- Locks a drone's folding arm open; released by thumb, snaps shut by itself.
- Datum: lever pivot; x outward along the arm, y toward the arm's centreline.
- Pivot: 5 mm pin, 20 long, in a 10 mm wide lug on the arm.
- Catch: fixed 6 mm pin at (-34, -2), 20 long, held in the middle by a 10 mm wide boss. It approaches along the arm's closing path.
- Spring: 10 mm outside, 7.6 inside, at x 26. It presses toward -y from a seat at y 14, with 25 N shut and 52 N lifted.
- Position switch: 7 mm nose at x -52, tip at y -7.2. It needs an 8 x 2 mm magnet facing it, about 3 mm away.
- Swing: 19°.
- Pull on the catch: 420 N, from 18 N m of motor torque at 43 mm.
- Dust, spray, gloved hands.
- 80,000 a year.

With a lug and a boss in the middle of both pins, the lever becomes a channel whose two cheeks straddle them. That form, 80,000 times a year, suits die-cast A380 with a reamed 5.1 mm pivot hole.

The 4 mm web and the cheeks draw from one side. Both cheeks hook behind the catch pin. The pull passes the pivot about 1 mm on the closing side, so load holds the hook in. The hook's tip stands 2.5 mm past the pin. Ahead of it, the nose slopes at about 45°, so the closing arm lifts the lever by itself.

The tail reaches x 72. Pressed at 65 mm, it needs 52 x 26 / 65 = 21 N. A 7 mm stud on the web centres the spring, and a 2.3 mm deep pocket holds the magnet just below the web's surface, facing the switch. Paint protects the casting.

The part in CadQuery (millimetres):

```python
"""Latch lever. About its pivot. Both cheeks hook behind the catch pin, whose pull draws them in; the nose rides over the pin at 45 degrees."""

import math
import cadquery as cq


def tan(angle):
    return math.tan(math.radians(angle))


CATCH = (24, -43)
CATCH_D = 6
LATCH_PIVOT = (58, -41)
PIVOT_D = 5
LEVER_T, LEVER_NOSE, LEVER_TAIL, LOCK_MAGNET_X, LOCK_MAGNET = 4, -59, 72, -52, (8, 2)
LEVER_BACK = -51.2
SPRING_X = 84
SPRING_D = 10
SPRING_WIRE = 1.2


def outline(*corners):
    """A sketch through corners (x, y) or (x, y, radius)."""
    points = [c[:2] for c in corners]
    sketch = cq.Sketch().polygon(points + points[:1])
    for x, y, radius in (c for c in corners if len(c) == 3):
        sketch = sketch.reset().vertices(cq.selectors.NearestToPointSelector((x, y, 0))).fillet(radius)
    return sketch.reset()


def rod(d, start, end, x, draft):
    """Round boss or hole along y, d across at the start."""
    height = end - start
    return cq.Solid.makeCone(d / 2, d / 2 - height * tan(draft), height, cq.Vector(x, start, 0), cq.Vector(0, 1, 0))


LEVER_WEB = LEVER_BACK - LATCH_PIVOT[1]
LOCK_MAGNET_SEAT = LEVER_WEB - LOCK_MAGNET[1] - 0.3

hook, throat = (pin - pivot - CATCH_D / 2 for pin, pivot in zip(CATCH, LATCH_PIVOT))
back, throat = LEVER_WEB - LEVER_T, throat - 0.5
side = outline((LEVER_NOSE, back), (LEVER_TAIL, back), (LEVER_TAIL - 0.2, LEVER_WEB + 1), (12, LEVER_WEB + 7, 10), (6, 5.5, 3), (-6, 5.5, 3), (-12, -4, 3), (hook + 9, throat, 1),
               (hook + 0.07, throat, 1), (hook - 0.17, 3.5, 0.5), (hook - 5, 3.5, 1), (LEVER_NOSE + 0.1, back + 1.5))

# sections in (y, z), along the lever
length = LEVER_TAIL - LEVER_NOSE + 2
section = cq.Workplane("YZ", origin=(LEVER_NOSE - 1, 0, 0))
envelope = section.polyline([(back, -10.3), (back, 10.3), (7, 9.9), (7, -9.9)]).close().extrude(length)
channel = section.polyline([(LEVER_WEB, -5.3), (LEVER_WEB, 5.3), (7, 5.9), (7, -5.9)]).close().extrude(length)

spring_boss = rod(SPRING_D - 2 * SPRING_WIRE - 0.6, LEVER_WEB, LEVER_WEB + 4, SPRING_X - LATCH_PIVOT[0], 5)
magnet_pocket = rod(LOCK_MAGNET[0] + 0.15, LOCK_MAGNET_SEAT, LEVER_WEB, LOCK_MAGNET_X, -3)
pivot_bore = cq.Workplane("XY").circle((PIVOT_D + 0.1) / 2).extrude(12, both=True)

result = (
    cq.Workplane("XY")
    .placeSketch(side)
    .extrude(11, both=True)
    .intersect(envelope)
    .cut(channel)
    .union(cq.Workplane(obj=spring_boss))
    .cut(cq.Workplane(obj=magnet_pocket))
    .cut(pivot_bore)
)
```
